Needed: a seal between a motor's connector hood and the flat top it stands on, IP65, from -10 °C upward. Sizes are from the middle of the joint.
- Below: a flat aluminium plinth, 25 mm square.
- Above: the hood's square neck, also 25. It touches the plinth at four corner feet and on an inner pad up to 18 square. Everywhere else a gap of 0.75 remains.
- The feet run 7.5 along each side from the corners, and their inner edges lie on a 23 mm square with 2 mm corners.
- Leads and plugs pass through the middle.
- Metal contact sets the gap, so the seal must not hold the hood up.
- The open gaps between the feet should not collect dirt.
- 20,000 a year.

The joint is flat and the gap is fixed by metal, so a flat ring is enough. I cut it from 1 mm nitrile sheet on a steel-rule die, which costs far less than a mould. Closed to 0.75 mm, it is squeezed by a quarter.

The ring lies in the 2.5 mm channel between pad and feet. It runs from 18.8 to 22 mm square, so it is 1.6 mm wide. Squeezed, it spreads to about 2.1 mm, which still fits. A wider ring could fill the channel, go solid and lift the hood off its feet.

On each side a tongue 9.4 mm long reaches out between two feet, with 0.3 mm of room at each end. It fills the open gap to within 0.4 mm of the neck's face, and also keeps the ring from turning while the hood is set down.

The model, in FreeCAD:

```python
"""Neck gasket. A square ring, with a tongue between each two of the neck's feet."""

import FreeCAD as App
import Part
from FreeCAD import Vector

LEAD_IN = 0.3
PLINTH_CORNER_R = 2
HOOD_NECK_W = 25
FOOT_L = 7.5
NECK_GASKET_RING = (18.8, 22)
NECK_GASKET_W = 24.2
NECK_GASKET_T = 1


def rounded_plate(length, width, radius):
    """A plate centred on the origin, with its upright edges rounded."""
    plate = Part.makeBox(length, width, NECK_GASKET_T, Vector(-length / 2, -width / 2, 0))
    upright = [e for e in plate.Edges if e.BoundBox.ZLength > NECK_GASKET_T / 2]
    return plate.makeFillet(radius, upright)


inner, outer = NECK_GASKET_RING
tongue_w = HOOD_NECK_W - 2 * (FOOT_L + LEAD_IN)

gasket = rounded_plate(outer, outer, PLINTH_CORNER_R)
gasket = gasket.multiFuse([
    rounded_plate(NECK_GASKET_W, tongue_w, 0.5),
    rounded_plate(tongue_w, NECK_GASKET_W, 0.5),
])
gasket = gasket.cut(rounded_plate(inner, inner, 0.5)).removeSplitter()

result = gasket
Part.show(result)
```
